- One sheet of the iron core under a servo motor's magnets. The core is 40 mm long: 80 sheets a motor, 480,000 a year.
- Datum: shaft axis, with the shaft's key groove at +y.
- Shaft: 24.06 h6. The groove is 5 mm wide, with its floor 10.2 mm from the axis.
- Magnets: ten round the core in each of two rows. They have flat backs, 12.6 mm wide, and are 3 mm thick in the middle; their crowns must lie at radius 24.7. They are glued and need locating sideways.
- The second row must stand 3° round from the first, to cancel cogging.
- Torque: up to 15 N m between magnets and shaft, in both directions, at 3000 rpm.
- Inertia should be low, since the axis starts and stops all day.

The sheet conducts the magnets' flux and carries torque, so it is stamped from 0.5 mm M400-50A. A compound die cuts bore, tab, holes and outline in one stroke, and all of them run true to each other.

Ten flats lie 21.7 mm from the axis, which puts a 3 mm magnet's crown at 24.7. Between them, nibs about 0.5 mm high at the flats' edges locate the magnets, with 0.1 mm of play across each seat.

The key tab is 4.9 mm wide and stands 1.5° off the middle between two poles. Forty sheets one way and forty turned over therefore put the rows 3° apart, with one die. At 15 N m the tabs together take about 1,350 N, or some 45 MPa on the straight part of their sides.

The 24 mm bore presses on the 24.06 mm shaft. Ten 5 mm holes lower the inertia. They lie under the middle of each pole, where the flux parts to both sides, so they obstruct it little.

CAD program (FreeCAD, mm):

```python
"""Rotor lamination. The key tab stands half the skew off the middle between two poles, so that sheets turned over give the second row its offset."""

import FreeCAD as App
import Part
from FreeCAD import Vector

SHEET_T = 0.5
POLES, SKEW, BAND_D, BAND_T = 10, 3, 50, 0.3
MAGNET_W = 12.6
MAGNET_T = 3
MAGNET_PLAY = 0.1
MAGNET_SEAT = BAND_D / 2 - BAND_T - MAGNET_T
CORE_R = 23.1
CORE_BORE = 24
CORE_HOLE, CORE_HOLE_R = 5, 16.8
TAB_WAY_W, TAB_WAY_Y, TAB_PLAY, TAB_RELIEF = 5, 10.2, 0.1, 0.6  # the shaft's groove for the laminations' key tab: width, and floor from the axis

half, tip = (TAB_WAY_W - TAB_PLAY) / 2, TAB_WAY_Y + 2 * TAB_PLAY
origin, axis = Vector(0, 0, 0), Vector(0, 0, 1)

seat_w = MAGNET_W + MAGNET_PLAY
seat = Part.makeBox(MAGNET_T, seat_w, SHEET_T, Vector(MAGNET_SEAT, -seat_w / 2, 0))
hole = Part.makeCylinder(CORE_HOLE / 2, SHEET_T, Vector(CORE_HOLE_R, 0, 0))
angles = [SKEW / 2 + i * 360 / POLES for i in range(POLES)]

lamination = Part.makeCylinder(CORE_R, SHEET_T)
lamination = lamination.cut([seat.rotated(origin, axis, a) for a in angles])  # flat seats, with a nib between each two
lamination = lamination.cut([hole.rotated(origin, axis, a) for a in angles])  # these lower the inertia
# the bore's seam lies under the tab
lamination = lamination.cut(Part.makeCylinder(CORE_BORE / 2, SHEET_T).rotated(origin, axis, 90))

tab = Part.makeBox(2 * half, CORE_BORE / 2 - tip + TAB_RELIEF, SHEET_T, Vector(-half, tip, 0))
corners = [e for e in tab.Edges
           if abs(e.CenterOfMass.y - tip) < 0.01 and abs(e.CenterOfMass.x) > half - 0.01]
tab = tab.makeFillet(0.3, corners)
lamination = lamination.fuse(tab).removeSplitter()

for side in (1, -1):
    center = Vector(side * (half + TAB_RELIEF - 0.05), CORE_BORE / 2 - TAB_RELIEF / 2, 0)
    # the seam faces the open bore
    relief = Part.makeCylinder(TAB_RELIEF, SHEET_T, center).rotated(center, axis, -90)
    lamination = lamination.cut(relief)

result = lamination.removeSplitter()
Part.show(result)
```
